An unbalanced soft arm shakes a child's toy; this piece fixes the arm to the motor's shaft. Distances count down from the face of the motor's front bush.

- The shaft is 2 mm in diameter, plain and round, and ends at 6.8 mm. The piece must not rub on the bush, but the arm should hang close to it.
- The arm is foam, 5 mm thick, with a 4.8 mm hole. It may be squeezed to 4.2 mm.
- Under the foam lie a strap 0.8 mm thick with a 4.2 mm eye, then a steel washer of 9 mm diameter, 0.8 mm thick, with a 4.3 mm bore. All three must stay on for good.
- It turns at 2,400 rpm with 3.1 N of side force, and passes 3.1 mN m when the motor stalls.
- A child may pull the arm with 90 N.
- 2,000 a year, used in dry rooms.

Everything but the set screw sits on one axis, so the hub is turned from bar. C260 brass is chosen because its lower end has to be spread cold without cracking.

The collar is 8 mm across and 3.5 mm thick. An M2 set screw enters from the side, with about 3 mm of thread between the outside and the 2.05 mm bore. It suits a plain shaft and lets the gap to the bush be set; its grip at 90 N is to be tested.

Below it, a knurled neck of 5.4 mm stretches the foam's 4.8 mm hole and drives the arm. The neck is 4.2 mm long, so collar and strap squeeze the foam.

The last step is 4 mm across and 1.6 mm long, the thickness of strap and washer together. Its end is riveted to a head of 5.6 mm, 0.6 mm thick, which overlaps the washer's bore by 0.65 mm all round. The program draws the head as riveted; turned like that, it would not pass the strap's eye or the washer's bore. The step must be turned 4 mm across and 2.9 mm long, as the head's 12 mm3 use up 12 / 9.3 = 1.3 mm of the bored step. At 90 N the head sees 90 / (3.14 x 4 x 0.6) = 12 MPa in shear.

The part in build123d (millimetres):

```python
"""Arm hub, drawn with its end already riveted.

z = 0 is the collar's underside, 4 mm below the bush's face when the gap is set to 0.5 mm; +z points up to the motor.
"""

from build123d import *

LEAD_IN = 0.3
ARM_T = 5
FOAM_SINK = 0.8  # the collar and the strap squeeze the foam by this much
STRAP_T = 0.8
COLLAR_D, COLLAR_T = 8, 3.5
NECK_D, NECK_L = 5.4, ARM_T - FOAM_SINK
WASHER_T = 0.8
RIVET_D, RIVET_L, RIVET_HEAD_D, RIVET_HEAD_H = 4, STRAP_T + WASHER_T, 5.6, 0.6
HUB_BORE = 2.05  # slides on the motor's shaft
SET_SCREW_D = 2
UP = (Align.CENTER, Align.CENTER, Align.MIN)
DOWN = (Align.CENTER, Align.CENTER, Align.MAX)
SET_SCREW = Location((0, COLLAR_D / 2, COLLAR_T / 2), (-90, 0, 0))
end_d = RIVET_HEAD_D
end_l = RIVET_HEAD_H

with BuildPart() as hub:
    Cylinder(COLLAR_D / 2, COLLAR_T, align=UP)
    Cylinder(NECK_D / 2, NECK_L, align=DOWN)
    Cylinder(RIVET_D / 2, NECK_L + RIVET_L, align=DOWN)
    with Locations((0, 0, -NECK_L - RIVET_L)):
        Cylinder(end_d / 2, end_l, align=DOWN)
    chamfer(hub.faces().sort_by(Axis.Z)[0].edges(), LEAD_IN)
    Hole(HUB_BORE / 2)
    chamfer(hub.faces().sort_by(Axis.Z)[-1].edges(), LEAD_IN)
    with Locations(SET_SCREW):
        Cylinder(SET_SCREW_D / 2, COLLAR_D / 2, align=DOWN, mode=Mode.SUBTRACT)

result = hub.part
```
